This arm joins a bucket shell to its hinge, one on each side of the shell. All positions are from the hinge axis, x outward, z up, in mm.

It holds an 80 mm hub at (0, 0), a 120 mm tube at (81, -140) that brings in the ram's torque, and a 76.1 mm cross tube at (15, -288). It also joins a 12 mm upright strip, x = 146 to 158, top at z = -185, and stands on a level web whose top is at z = -280. Leave room round the 120 mm tube for fillets with an 8 mm throat.

One complication: further inboard are lugs with a 50 mm pin seat at (-79, -64) and an 8 mm dowel hole at (-46, -64). Both are machined from outside after welding, straight through where your arm stands.

At stall the hinge loads each arm with 113 kN along x. 120 a year.

Five neighbours in one plane suit a single plate: 20 mm S355, laser cut, with 0.4 mm of play in each hole so the tubes and hub slip in before welding. The hinge load on the hub's hole is 113,000/(80 × 20) = 71 MPa.

For the tools I open a 68 mm hole at (-73, -64). It clears both the pin seat and the dowel hole by 3 mm, with one cut. About 15 mm of plate remains outside it. To make up for the opening, the plate round the hub is fuller on that side: 27 mm wide where its edge runs off to the heel, against 17 at the narrowest on the other.

Round the 120 mm tube the plate keeps a 13 mm land for the fillets. Below, it saddles the cross tube and rests on the web. At the back it hooks over the strip with a finger that laps 20 mm down behind it, so the arm locates itself and can be welded on both faces of the strip.

The model, in CadQuery:

```python
"""Pierced hinge arm. The right shell's arm: boring bar and dowel drill reach the link pins' seats through its heel.

Drawn flat from the hinge axis: x outward, y up (the brief's z); the thickness runs along z."""

from math import acos, atan2, cos, degrees, dist, radians, sin
import cadquery as cq


def around(r, angle, centre=(0, 0)):
    return centre[0] + r * cos(radians(angle)), centre[1] + r * sin(radians(angle))


RAM_PIN = (56, 90)
LINK_PIN = (-79, -64)  # on the right shell
DOWEL_SIDE = {RAM_PIN: 180, LINK_PIN: 0}  # on the unloaded side of each lug's bore
PLAY = 0.4  # least play in a cut hole before welding: bosses and hubs are turned, tubes drawn with all their tolerance on the minus side
WELD_LAND = 13  # room on tube and plate for a fillet with a throat of 8
STRIP_X = 146
STRIP_T = 12
STRIP_TOP = -185
CROSS = (15, -288)
CROSS_D = 76.1
TORQUE = (81, -140)
TORQUE_D = 120
RING_R = (TORQUE_D + PLAY) / 2 + WELD_LAND  # of arms and lugs, round the torque tube
WEB_T = 8
WEB_TOP = CROSS[1] + WEB_T
HUB_D = 80
ARM_T, ARM_LAP, ARM_FINGER = 20, 20, 8
ARM_HUB_R, ARM_HEEL, ARM_FOOT = 56, (-72, -80, 60), (-22, -243, 45)
HEEL_HOLE, HEEL_HOLE_D = around(6, DOWEL_SIDE[LINK_PIN], LINK_PIN), 68  # in the right shell's arms, round link pin and dowel
PIERCED_HUB_R = 62  # fuller on the heel's side of the hub, to make up for that hole


def outline(*corners):
    """A closed wire of lines and arcs, anticlockwise round corners (x, y) and circles (x, y, r); r < 0 is hollow."""
    rounds = [(*c, 0)[:3] for c in corners]
    pairs = list(zip(rounds, rounds[1:] + rounds[:1]))
    normals = [degrees(atan2(b[1] - a[1], b[0] - a[0]) - acos(max(-1, min(1, (a[2] - b[2]) / dist(a[:2], b[:2]))))) for a, b in pairs]
    wire = cq.Workplane("XY").moveTo(*around(rounds[0][2], normals[-1], rounds[0]))
    for (a, b), before, after in zip(pairs, normals[-1:] + normals, normals):
        start, end = around(a[2], after, a), around(b[2], after, b)
        if a[2]:
            sweep = (after - before) % 360 - 360 * (a[2] < 0)
            wire = wire.threePointArc(around(a[2], before + sweep / 2, a), start)
        if dist(start, end) > 0.001:
            wire = wire.lineTo(*end)
    return wire.close()


def disc(centre, d):
    return cq.Workplane("XY").center(*centre).circle(d / 2).extrude(ARM_T)


def hinge_arm(hub_r):
    outside, lap = STRIP_X + STRIP_T + ARM_FINGER, STRIP_TOP - ARM_LAP
    arm = outline(
        (ARM_HUB_R - hub_r, 0, hub_r), ARM_HEEL, ARM_FOOT, CROSS, (CROSS[0], WEB_TOP), (STRIP_X, WEB_TOP), (STRIP_X, STRIP_TOP),
        (STRIP_X + STRIP_T + PLAY, STRIP_TOP), (STRIP_X + STRIP_T + PLAY, lap), (outside, lap), (outside, STRIP_TOP + ARM_FINGER), (*TORQUE, RING_R),
    ).extrude(ARM_T)
    for centre, d in (((0, 0), HUB_D), (TORQUE, TORQUE_D), (CROSS, CROSS_D)):
        arm = arm.cut(disc(centre, d + PLAY))
    return arm


result = hinge_arm(PIERCED_HUB_R).cut(disc(HEEL_HOLE, HEEL_HOLE_D))
```
